We need 1,600 legs a year for a cabinet stand whose height is set in steps of 30 mm or less. Each leg stands on a screwed foot and its plate, which fill the lowest 46 mm above the floor, and slides in a post with a 39 mm square bore whose mouth moves from 138 to 315.8 mm above the floor; an M8 bolt crosses the post 225 mm above that mouth, and in the rear posts another M8 bolt, 447 mm above the mouth, must never meet the leg. The cabinet with its stand weighs 280 kg, may rest on two legs, and must also stand on a 10° slope.

A travel of 177.8 mm divides into seven steps of 25.4, so the leg has eight 9 mm holes through both walls, from 317 to 494.8 mm above its lower end. It is 38 mm square S235 tube with a 2 mm wall, which leaves 1 mm of play in the post. Sawing and drilling suffice; it is powder coated once its foot plate is welded on.

The length is 524 mm, which puts the top 570 mm above the floor. At the lowest setting the rear post's upper bolt passes 11 mm over it.

Two legs sharing 280 kg carry 1,370 N each, and the bolt presses on the walls with 1,370 / (2 x 2 x 8) = 43 MPa. On the slope, each of the two is pushed sideways with 280 x 9.81 x sin 10° / 2 = 238 N. At the highest setting that bends the leg at the post's mouth by 238 x 316 = 75 N m, or 24 MPa. All the holes are then inside the post, so this section is whole.

The model, in CadQuery:

```python
"""Leg. Its lower end is at z = 0, 46 above the floor; LEG_TOP and LEG_BOLT are heights above the floor."""

import cadquery as cq

STEP = 25.4
TUBE_R = 3
TUBE_WALL = 2
LEG = 38
FOOT = 34
LEG_PLATE = 12
LEG_TOP, LEG_STEPS = 570, range(-5, 3)  # eight settings, with the post's mouth 138 to 315.8 above the floor
LEG_BOLT = 490


def tube(w, h, wall, length):
    """Stock rectangular tube along z."""
    stock = cq.Workplane("XY").rect(w, h).extrude(length).edges("|Z").fillet(TUBE_R + 1)
    bore = (
        cq.Workplane("XY")
        .rect(w - 2 * wall, h - 2 * wall)
        .extrude(length)
        .edges("|Z")
        .fillet(TUBE_R + 1 - wall)
    )
    return stock.cut(bore)


bolt_holes = (
    cq.Workplane("XZ", origin=(0, 0, LEG_BOLT - FOOT - LEG_PLATE))
    .pushPoints([(0, k * STEP) for k in LEG_STEPS])
    .circle(9 / 2)
    .extrude(LEG, both=True)
)

leg = tube(LEG, LEG, TUBE_WALL, LEG_TOP - FOOT - LEG_PLATE).cut(bolt_holes)

result = leg
```
